- Needed: 3,000 a year, two in each hand-operated robot tool changer.
- The pin stands on the gripper half. Its head enters a keyhole in the robot half; a slotted lock plate then swings under the head and draws the halves together, several times a shift.
- Heights are from the floor of its seat in an aluminium body; the coupling face is at +2.0 mm.
- Seat: 14 mm across. Below it is an 8 mm H7 bore, 5.5 mm deep, its mouth opened to 9.2 mm.
- An M4 screw comes up the bore from behind; its tip ends at +2.6 mm.
- The lock plate bears under the head at +5.8 ± 0.01 mm. Its slots take an 8 mm neck, its keyholes a 13 mm h6 head.
- Free room ends at +14.5 mm.
- Load: 1.4 kN pull, with 950 N sideways on the head.

The lock plate slides under this head several times a shift, and its height may vary by only 0.01 mm. That calls for a hard, ground surface, so I turn the pin from 42CrMo4, harden it, grind it and blacken it.

A 13 mm flange, 1.9 mm thick, sits on the seat's floor and stays 0.1 mm under the coupling face. The seat is too wide to locate it, so a 7.99 mm h6 spigot, 5 mm long, does that in the bore and carries the shear.

The neck is weakest where it meets the flange, as the M4 thread runs up inside it. The side load acts up to 7.3 mm higher: 950 x 7.3 / 47 = 148 MPa. The pull adds 1,400 / 37.7 = 37 MPa, which is low for this steel. Radii of 0.5 mm ease both ends of the neck.

The head's top 4 mm tapers at 15° to find the keyhole, and ends at +13.2 mm. The thread is 9 mm long, so the screw never reaches its end.

The model, in build123d:

```python
"""Locking pin."""

import math
from build123d import *

PIN_D = 13  # head and flange, ground h6: the heads clock the halves and pass the torque
PIN_HEIGHT = 11.2  # above the coupling face
LOCK_H = 3.8  # coupling face to the underside of the heads, where the lock plate clamps; seat and pin together hold it within 0.025 either way
FLANGE_SET_BACK = 0.1  # under the coupling face, so that no flange keeps the halves apart
PIN_EDGE = 0.2
NECK_D, NECK_R = 8, 0.5
LEAD_IN_L, LEAD_IN_ANGLE, CROWN_R = 4, 15, 0.6
M4 = 4
M4_CORE = 3.3
PIN_MOUTH_D = 3.9
PIN_THREAD_L = 9
SPIGOT_BORE_D, SPIGOT_PLAY, SPIGOT_L = 8, 0.01, 5  # bore H7, spigot h6: 0.01 to 0.034 of play; the spigot carries the torque in shear
SPIGOT_CHAMFER = 0.5
SEAT_DEPTH = 2
SPIGOT_D = SPIGOT_BORE_D - SPIGOT_PLAY
FLANGE_T = SEAT_DEPTH - FLANGE_SET_BACK
HEAD_Z = SEAT_DEPTH + LOCK_H
PIN_TOP_Z = SEAT_DEPTH + PIN_HEIGHT
CROWN_D = PIN_D - 2 * LEAD_IN_L * math.tan(math.radians(LEAD_IN_ANGLE))


def corners(sketch, *places):
    """The vertices of a sketch at those places."""
    return [sketch.vertices().sort_by_distance((*place, 0))[0] for place in places]


with BuildPart() as pin:
    with BuildSketch(Plane.XZ) as section:
        with BuildLine():
            Polyline((M4 / 2, -SPIGOT_L), (SPIGOT_D / 2, -SPIGOT_L), (SPIGOT_D / 2, 0), (PIN_D / 2, 0), (PIN_D / 2, FLANGE_T), (NECK_D / 2, FLANGE_T),
                     (NECK_D / 2, HEAD_Z), (PIN_D / 2, HEAD_Z), (PIN_D / 2, PIN_TOP_Z - LEAD_IN_L), (CROWN_D / 2, PIN_TOP_Z), (M4_CORE / 2, PIN_TOP_Z),
                     (M4_CORE / 2, PIN_THREAD_L - SPIGOT_L), (M4 / 2, PIN_THREAD_L - SPIGOT_L), close=True)
        make_face()
        chamfer(corners(section, (SPIGOT_D / 2, -SPIGOT_L)), SPIGOT_CHAMFER)
        chamfer(corners(section, (PIN_D / 2, 0), (PIN_D / 2, FLANGE_T), (PIN_D / 2, HEAD_Z)), PIN_EDGE)
        chamfer(corners(section, (M4 / 2, -SPIGOT_L)), PIN_EDGE)
        chamfer(corners(section, (M4_CORE / 2, PIN_TOP_Z)), (PIN_MOUTH_D - M4_CORE) / 2)
        fillet(corners(section, (SPIGOT_D / 2, 0), (NECK_D / 2, FLANGE_T), (NECK_D / 2, HEAD_Z)), NECK_R)
        fillet(corners(section, (CROWN_D / 2, PIN_TOP_Z)), CROWN_R)
    revolve(axis=Axis.Z)

result = pin.part
```
